- Supports the spring of a relief valve under a gas piston, and limits how far the valve opens.
- Positions run down from the piston's underside, the valve's sealing face.
- Piston stem: 29.9 mm in diameter. A circlip on it offers its upper face at 21 mm.
- Valve plate: 52 mm across, 1.5 mm thick. It must stop after opening 1.5 mm.
- Spring: 47 mm outside, 41 mm inside, 18 mm long when the valve is shut. It presses with 46 N, and 52 N at full opening.
- A cylinder of 55 mm bore slides past outside.
- Gas must flow away freely round the spring.
- In SF6, for 10,000 operations; 3,000 a year.

Seat and stop can be one piece, since both rest on the same circlip. I cut it from 1.5 mm stainless sheet by laser and form its three tabs upward. The sheet's thickness fills the space between circlip and spring exactly.

The ring is 48 mm outside, to carry the spring, and 30.4 mm inside, to slip over the stem. The tabs stand outside the spring. Their inner faces are 24.7 mm from the axis, 1.2 mm clear of the coils, and their outer corners stay 1.1 mm inside the cylinder.

They are 18 mm high, so their tops lie 3 mm below the piston: the plate's thickness plus its 1.5 mm of travel. Three tabs give the plate a steady stop, and at 6 mm wide they leave most of the circumference open to the gas. The ring is cut straight at each tab so that the bend has room.

The part in build123d (millimetres):

```python
"""Spring seat. Z runs up toward the piston from the seat's underside, which rests on the circlip 21 mm below the piston's underside."""

from build123d import *

STEM_D = 30
DISC_LIFT = 1.5
PLATE_T = 1.5
PLATE_PLAY = 0.4
COIL_D = 47
COIL_L = 18
SPRING_SEAT = (COIL_D + 1, STEM_D + PLATE_PLAY, PLATE_T)
TABS, TAB_W, TAB_R, TAB_ROOT = 3, 6, 24.7, 22.5  # the seat's tabs stand round the spring and stop the valve plate
TAB_H = PLATE_T + COIL_L - DISC_LIFT
OUTWARD = (Align.MIN, Align.CENTER, Align.MIN)


def outline(rows):
    """A face through the rows' corners, rounded where a row gives a radius."""
    with BuildSketch() as face:
        with BuildLine():
            Polyline(*[row[:2] for row in rows], close=True)
        make_face()
        for u, v, radius in (row for row in rows if len(row) == 3):
            fillet(face.vertices().sort_by_distance((u, v, 0))[0], radius)
    return face.sketch


def section(outside, inside=()):
    """Half section of a turned piece; solid if it has no inside."""
    inside = inside or [(0, outside[0][1]), (0, outside[-1][1])]
    return Plane.XZ * outline([(d / 2, *rest) for d, *rest in [*outside, *inside[::-1]]])


def turned(outside, inside=()):
    with BuildPart() as piece:
        revolve(section(outside, inside), Axis.Z)
    return piece.part


def ring(outer, inner, height):
    return turned([(outer, 0), (outer, height)], [(inner, 0), (inner, height)])


tab = [(TAB_ROOT, 0), (TAB_R + PLATE_T, 0, 2 * PLATE_T), (TAB_R + PLATE_T, TAB_H), (TAB_R, TAB_H), (TAB_R, PLATE_T, PLATE_T), (TAB_ROOT, PLATE_T)]
with BuildPart() as seat:
    add(ring(*SPRING_SEAT))
    with PolarLocations(TAB_ROOT, TABS):
        Box(COIL_D, COIL_D, PLATE_T, align=OUTWARD, mode=Mode.SUBTRACT)
    for turn in PolarLocations(0, TABS):
        extrude(turn * (Plane.XZ * outline(tab)), TAB_W / 2, both=True)

result = seat.part
```
